- Lower of two frame plates, 46 mm apart, joining arms, legs and power board of a 39 kg drone.
- Datum: centre of the top face; seen from the front, x right, y rear.
- Six arm clamps on top, every 60° from x: M4 screws from above at radii 80 and 119, 25 either side, and at 116 on the axis; 5 mm pegs at 82 and 100.
- Leg seats below, M4: (±99, ±102), (±115, ±101.5), (±99, ±61), (±120, ±61).
- M3: posts (±138, ±40), (0, ±112); board, radius 47 at 90°, 210°, 330°; manifold (±18, 105).
- M4 lead clips: (−8, −66), (−12, −48).
- 12 mm grommets: (−44.7, −43.5), (15.3, −60.5), (60, −17), (−60, 17), (36, 52). Battery leads pass the middle.
- Shell inside: x ±153, y ±146. Arm boots start at radius 151.
- Each arm lifts 121 N at radius 814.
- Wet; 2,000 yearly.

The plate ties the arms together and carries the legs. At a clamp's middle, 99.5 mm out, one arm gives 121 N × 0.7145 m = 86 N·m. Over the roughly 48 mm between the plates that is about 1.8 kN of pull in this one.

I choose 6061-T6 sheet, 3.04 mm thick, laser-cut and anodised. Carbon sheet would be lighter, but it can't hold press nuts. Here 48 M4 nuts and two M3 nuts press into plain round holes, so their screws need no loose nuts inside the body.

The outline follows the shell and is trimmed to 298 mm across. Six scallops of 18 mm radius keep it off the arm boots. Holes of 5.25 mm take the clamps' pegs, which set each arm's direction before the screws are tight. A 56 mm hole in the middle passes the battery leads. Everything is a flat cut, with no bends or milling.

CAD program (build123d, mm):

```python
"""Lower plate. z = 0 is its underside; the brief's datum, the top face, is at z = 3.04."""

import math
from build123d import *

AZIMUTHS = (240, 300, 0, 60, 120, 180)
SPRAY_ARMS = (0, 1, 2, 5)
PLATE_T = 3
LOWER_PLATE_T = 3.04
SADDLE_BOLTS = [(r, t) for r in (80, 119) for t in (-25, 25)]
RETAINER_R = 116                           # a fifth screw goes through clamp and tube
SADDLE_PINS, SADDLE_PIN, PIN_PLAY = (82, 100), (5, 2), 0.25   # two pins set each half in its plate; diameter, height
POSTS = [(138, 40), (138, -40), (-138, 40), (-138, -40), (0, -112), (0, 112)]
LOWER_PLATE_W = 298
BOARD_SCREW_R = 47
HOSE_HOLE = (60, -17)                      # along and across each spray arm
MANIFOLD_Y, MANIFOLD_SCREW = 93, (18, 12)
LEAD_HOLE = (36, 52)
LEAD_CLIPS, CLIP_REACH = [(4, -66, -1), (-24, -48, 1)], 12   # x, y and the side of the screw
SHELL_SIDES = [(0, 157), (25, 161), (60, 157), (90, 150)]   # direction and distance of each side of one quarter
BOOT_R = 155.6
SEAT_SCREWS = [(99, 102), (115, 101.5), (99, 61), (120, 61)]
CLINCH_NUT = {3: (6.3, 1.5, 4.2), 4: (7.9, 2, 5.4)}


def sin(a):
    return math.sin(math.radians(a))


def cos(a):
    return math.cos(math.radians(a))


def polar(azimuth, r, t=0):
    return r * cos(azimuth) - t * sin(azimuth), r * sin(azimuth) + t * cos(azimuth)


def profile(points, plane=Plane.XY, r=0, inset=0):
    """A closed outline, drawn in by inset, with corners of radius r."""
    turn = sum(a[0] * b[1] - a[1] * b[0] for a, b in zip(points, [*points[1:], points[0]]))
    with BuildSketch(plane) as sketch:
        Polygon(*(points if turn > 0 else points[::-1]), align=None)
        if inset:
            offset(amount=-inset, kind=Kind.INTERSECTION)
        if r:
            fillet(sketch.vertices(), r)
    return sketch.sketch


CORNERS = [(1, 1), (-1, -1), (-1, 1), (1, -1)]
BOARD_SCREWS = [polar(a, BOARD_SCREW_R) for a in (90, 210, 330)]
ARM_BOLTS = [polar(a, *p) for a in AZIMUTHS for p in SADDLE_BOLTS] + [polar(a, RETAINER_R) for a in AZIMUTHS]
SADDLE_PIN_HOLES = [(*polar(a, r), SADDLE_PIN[0] + PIN_PLAY) for a in AZIMUTHS for r in SADDLE_PINS]
SEAT_BOLTS = [(sx * x, sy * y) for sx, sy in CORNERS for x, y in SEAT_SCREWS]
MANIFOLD_SCREWS = [(s * MANIFOLD_SCREW[0], MANIFOLD_Y + MANIFOLD_SCREW[1]) for s in (1, -1)]
PLATE_WAYS = [*(polar(AZIMUTHS[k], *HOSE_HOLE) for k in SPRAY_ARMS), LEAD_HOLE]
CLIP_SCREWS = [(x + s * CLIP_REACH, y) for x, y, s in LEAD_CLIPS]


def shell_plan(inset, r):
    """The twelve-sided plan of the body."""
    sides = sorted({((s * a + turn) % 360, d - inset) for a, d in SHELL_SIDES for s in (1, -1) for turn in (0, 180)})
    corners = [((p * sin(b) - q * sin(a)) / sin(b - a), (q * cos(a) - p * cos(b)) / sin(b - a)) for (a, p), (b, q) in zip(sides, sides[1:] + sides[:1])]
    return profile(corners, r=r)


def lower_plate_holes():
    """x, y, diameter."""
    holes = [(x, y, CLINCH_NUT[4][2]) for x, y in ARM_BOLTS + SEAT_BOLTS + CLIP_SCREWS]
    holes += [(x, y, 3.4) for x, y in POSTS + BOARD_SCREWS] + [(x, y, CLINCH_NUT[3][2]) for x, y in MANIFOLD_SCREWS]
    return holes + SADDLE_PIN_HOLES + [(x, y, 12) for x, y in PLATE_WAYS] + [(0, 0, 56)]


def plate(outline, holes, thickness=PLATE_T):
    with BuildPart() as part:
        extrude(outline, thickness)
        with BuildSketch():
            for x, y, d in holes:
                with Locations((x, y)):
                    Circle(d / 2)
        extrude(amount=thickness, mode=Mode.SUBTRACT)
    return part.part


with BuildSketch() as outline:
    add(shell_plan(5, 6))
    Rectangle(LOWER_PLATE_W, LOWER_PLATE_W, mode=Mode.INTERSECT)
    with PolarLocations(BOOT_R + 10, len(AZIMUTHS)):   # room for the boots
        Circle(18, mode=Mode.SUBTRACT)

result = plate(outline.sketch, lower_plate_holes(), LOWER_PLATE_T)
```
